This is the back half of a small astronaut below the neck: boots, legs, torso and arms. The figure carries a turning camera head. Datum: neck axis, desk at z 0, seam at y 0, y to the rear; mm.
- Front shell: same outline at the seam. Legs are 14 across at x ±15.5, the hem has radius 29.7 at z 38, the neck 23.3 at z 67. Its 4.4 bosses end at y 6, at x ±21.5, z 60 and x ±20.3, z 36.6.
- Base: soles at z 13, x ±17.3; screws from below at y 13; leads at y 0.
- Motor deck: plate from z 52.7 to 54.7, with slots 1.45 wide ending at x ±15.5, y 16.5.
- Head's hub: radius 18.7, with a flange of radius 21 whose top is at z 65.2. It must stay captive when hung from a ceiling.
- Jetpack: two feet of 8 x 9, screw axes through x ±9.2, y 25.3, z 58.6, rising 12.5 degrees rearward.
- Loads: 50 N down and 1.5 N m about the neck.
- 100,000 a year.

One ABS moulding with 1.6 mm walls makes all the limbs at once, because every one of them opens toward the seam and can be pulled along y. Only the two screw holes in the soles run across that pull: a slide from below must form them, together with the flat soles.

The neck ends in an inward lip of 19.1 mm radius. It clears the hub by 0.4 mm and lies 0.3 mm above its flange, so the head turns freely but cannot drop out.

Two ribs with 2.1 mm notches reach 2.5 mm over the deck at the ends of its slots. They hold it up, down and against twist without screws.

The front shell's bosses enter shallow sockets, and the screws go in from behind through deep wells, out of sight from the front. Webs tie the lower wells to the floor.

The jetpack's feet sit on flats square to their screws. These stand 0.7 mm proud of the skin at the screws and are sunk into it toward the middle of the back. The wall is 2.1 mm thick under each screw head, which has a flat seat inside, but only about 0.8 mm at the flats' lower inner corners.

The model, in CadQuery:

```python
"""Body rear."""

from math import cos, radians, sin, tan
import cadquery as cq

SIDES = (1, -1)
DRAFT = 0.7  # ribs, bosses and bores
NECK_Z = 67
PILOT, CLEAR, BOSS, WELL, WELL_WALL, SEAT = 1.6, 2.4, 4.4, 4.6, 1, 1.5
SPIGOT, SPIGOT_PLAY = 0.8, 0.3  # a front boss enters the rear one so far
BODY_WALL = 1.6
SOLE_Z, BOOT_TOP, BOOT_X, BOOT_R, BOOT_TOP_R = 13, 27, 17.3, 15.3, 9.8
BOOT_STRETCH = 1.1
BOOT_SCREW_Y, BOOT_BOSS_H = 13, 6.2
LEAD_HOLE = 8
LEG_X, LEG_R = 15.5, 7
BAND_Z, BAND_R, HEM_Z, HEM_R, CHEST_Z, CHEST_R, NECK_R = 31.6, 26.3, 38, 29.7, 52.4, 27.9, 23.3
ARM_X, ARM_Z, ARM_L, ARM_W, ARM_DEPTH, ARM_LEAN = 32.1, 50.6, 15, 8.7, 7.8, 33  # half sizes
HAND_X, HAND_Z, HAND = 36.9, 38.7, 5.4
BODY_SCREWS = [(s * x, z) for x, z in ((21.5, 60), (20.3, 36.6)) for s in SIDES]
BODY_SEAT_Y = 7.5
NECK_BORE_R = 19.1  # a lip round the neck, which keeps the hub down
TANK_X = 9.2
TANK_LEAN = 12.5
JETPACK_Y, JETPACK_Z = 38.5, 42.9
MOUNT_Z, MOUNT_Y, MOUNT_W, MOUNT_H, MOUNT_WALL = 18.2, -9.5, 8, 9, 2.1
DECK_Z = 52.7
DECK_T = 2
DECK_RIB_X, DECK_RIB_Y = 15.5, 16.5  # where each rib meets the bottom of its slot
DECK_RIB_T, DECK_RIB_H, DECK_GRIP = 1.1, 8, 2.5
X, Y, Z = cq.Vector(1, 0, 0), cq.Vector(0, 1, 0), cq.Vector(0, 0, 1)
JETPACK = cq.Location(cq.Vector(0, JETPACK_Y, JETPACK_Z), X, TANK_LEAN)


def turned(points, way=Z, at=(0, 0, 0)):
    """An outline of (radius, height) revolved about an axis. A point of four numbers is an arc through the first two to the last two."""
    profile = cq.Workplane(cq.Plane(at, X, X.cross(way))).moveTo(*points[0])
    for point in points[1:]:
        profile = profile.threePointArc(point[:2], point[2:]) if len(point) == 4 else profile.lineTo(*point)
    return profile.close().revolve(360, (0, 0), (0, 1)).val()


def peg(at, way, d, length, draft=DRAFT):
    """A round boss or hole of diameter d at its tip, which widens along the way."""
    at = cq.Vector(at)
    if draft:
        return cq.Solid.makeCone(d / 2, d / 2 + length * tan(radians(draft)), length, at, way)
    return cq.Solid.makeCylinder(d / 2, length, at, way)


def rib(at, way, w, h, length, draft=DRAFT):
    """A rib or notch of w (along x) by h at its tip, which widens along the way."""
    grow = 2 * length * tan(radians(draft))
    base = cq.Plane(cq.Vector(at) + way * length, X, way * -1)
    return cq.Workplane(base).rect(w + grow, h + grow).extrude(length, taper=draft).val()


def group(shapes):
    """Several shapes on one workplane, to add or cut together."""
    return cq.Workplane().newObject(shapes)


def rear_half(body):
    """All of a body that lies behind the XZ plane."""
    return body.cut(cq.Workplane("XZ").rect(300, 300).extrude(150))


def stretched(body, factor):
    """A body scaled along y."""
    matrix = cq.Matrix([[1, 0, 0, 0], [0, factor, 0, 0], [0, 0, 1, 0]])
    return cq.Workplane(obj=body.val().transformGeometry(matrix))


def screw_well(x, y, z):
    """The counterbore of a screw that goes in from behind, with its seat at y."""
    return peg((x, y, z), Y, WELL, 30)


def screw_tube(x, y, z):
    """The wall round that counterbore, inside a rear shell."""
    return peg((x, y - SEAT - SPIGOT, z), Y, WELL + 2 * WELL_WALL, 30)


def screw_way(x, y, z):
    """The screw's hole, and the socket for the front shell's boss."""
    r = (BOSS + SPIGOT_PLAY) / 2
    return turned([(0, 1), (CLEAR / 2, 1), (CLEAR / 2, -SEAT), (r, -SEAT), (r + 0.1, -SEAT - SPIGOT - 0.1), (0, -SEAT - SPIGOT - 0.1)], Y, (x, y, z))


def pilot(at, way, depth, d=PILOT):
    """The hole for a tapping screw, with lead-in and draft; past the screw it cores out the boss."""
    r = d / 2
    return turned([(0, -0.2), (r + 0.4, -0.2), (r, 0.3), (r - depth * tan(radians(0.55)), depth), (0, depth)], way, at)


def torso_form(t):
    """Band and torso, t inside their skin; a room stays open inside the neck's lip."""
    neck = [(NECK_BORE_R, NECK_Z + 0.1 - t), (NECK_BORE_R, NECK_Z + 0.3), (0, NECK_Z + 8)] if t else [(NECK_BORE_R - 0.2, NECK_Z + 0.1), (0, NECK_Z + 0.1)]
    return cq.Workplane(obj=turned([
        (0, BAND_Z - 1.3 + t), (BAND_R - 1.8 - t / 2, BAND_Z + t), (BAND_R - 0.6 - t, BAND_Z + 1.2 + t / 2), (BAND_R - t, HEM_Z - 0.2 + t),
        (HEM_R - 0.5 - t, HEM_Z + t), (HEM_R - t, HEM_Z + 0.6 + t), (CHEST_R - t, CHEST_Z, NECK_R - 0.65 * t, NECK_Z - 0.1 - t), *neck]))


def boot_form(t):
    sole = [(0, SOLE_Z + 0.7 * t), (BOOT_R - t, SOLE_Z + 1.2 * t)]
    boot = turned([*sole, (BOOT_R - 1.1 - t, 21.3 - t / 3, BOOT_TOP_R + 1 - t / 2, BOOT_TOP - 0.5 - t), (BOOT_TOP_R - t / 2, BOOT_TOP - t), (0, BOOT_TOP + 0.6 - t)])
    return stretched(rear_half(cq.Workplane(obj=boot)), BOOT_STRETCH)


def arm_form(t):
    arm = (
        cq.Workplane("XY")
        .ellipseArc(ARM_L - t, ARM_W - t, 0, 180, startAtCurrent=False)
        .close()
        .revolve(360, (0, 0), (1, 0))
    )
    return (
        stretched(rear_half(arm), (ARM_DEPTH - t) / (ARM_W - t))
        .rotate((0, 0, 0), (0, 1, 0), 90 - ARM_LEAN)
        .translate((ARM_X, 0, ARM_Z))
        .cut(group([peg((HAND_X, -1, HAND_Z), Y, HAND + 2 * t, 12, 3)]))
    )


def body_form(t=0):
    """The rear half of the figure below the neck, t inside its skin."""
    limbs = (
        boot_form(t)
        .translate((BOOT_X, 0, 0))
        .union(group([peg((LEG_X, 0, BOOT_TOP - 3), Z, 2 * (LEG_R - t), BAND_Z - BOOT_TOP + 6, 0)]))
        .union(arm_form(t))
        .mirror("YZ", union=True)
    )
    return rear_half(torso_form(t).union(limbs))


def body_ribs():
    """Boot bosses, and the notched ribs that hold the deck"""
    x, y = DECK_RIB_X, DECK_RIB_Y
    return (
        cq.Workplane(obj=rib((BOOT_X, BOOT_SCREW_Y - 2.1, SOLE_Z + BOOT_BOSS_H / 2), Y, 4, BOOT_BOSS_H, 8))
        .union(group([rib((x, y - DECK_GRIP, DECK_Z + DECK_T / 2), Y, DECK_RIB_T, DECK_RIB_H, 16)]))
        .cut(group([rib((x, y + 0.1, DECK_Z + DECK_T / 2), Y * -1, 3, DECK_T + 0.1, 4)]))
        .mirror("YZ", union=True)
    )


def sole_holes():
    holes = [pilot((s * BOOT_X, BOOT_SCREW_Y, SOLE_Z), Z, BOOT_BOSS_H - 1.1) for s in SIDES]
    return holes + [peg((s * BOOT_X, 0, SOLE_Z - 1), Z, LEAD_HOLE, BODY_WALL + 1.2, 0) for s in SIDES]


def mount(s, y):
    """A point on the axis of a jetpack screw, y from the tanks' seam."""
    return cq.Vector((JETPACK * cq.Location(cq.Vector(s * TANK_X, y, MOUNT_Z))).toTuple()[0])


MOUNT_WAY = cq.Vector(0, cos(radians(TANK_LEAN)), sin(radians(TANK_LEAN)))


def make_body_rear():
    seats = [mount(s, MOUNT_Y) for s in SIDES]  # flats under the jetpack and under its screws' heads
    heads = [mount(s, MOUNT_Y - MOUNT_WALL) for s in SIDES]
    webs = [rib((x, BODY_SEAT_Y - SEAT, z - WELL / 2 - WELL_WALL), Y, 3.6, 1.6, 12) for x, z in BODY_SCREWS if z < HEM_Z]  # tie the lower tubes to the floor
    tubes = [screw_tube(x, BODY_SEAT_Y, z) for x, z in BODY_SCREWS]
    room = (
        body_form(BODY_WALL)
        .union(group([peg(at, MOUNT_WAY * -1, WELL - 0.2, 2, 14) for at in heads]))
        .cut(group([body_ribs().val(), *webs, *tubes, *[peg(at, MOUNT_WAY, WELL, 3, 14) for at in heads]]))
    )
    return (
        body_form()
        .union(group([rib(at, MOUNT_WAY * -1, MOUNT_W - 2, MOUNT_H - 3, 2.6, 14) for at in seats]))
        .cut(group([room.val(), *[rib(at, MOUNT_WAY, MOUNT_W + 0.4, MOUNT_H + 0.4, 3, 14) for at in seats]]))
        .cut(group([*sole_holes(), *[peg(at - Y, Y, CLEAR + 0.5, 4, 0) for at in heads],
                    *[hole(x, BODY_SEAT_Y, z) for x, z in BODY_SCREWS for hole in (screw_well, screw_way)]]))
    )


result = make_body_rear()
```
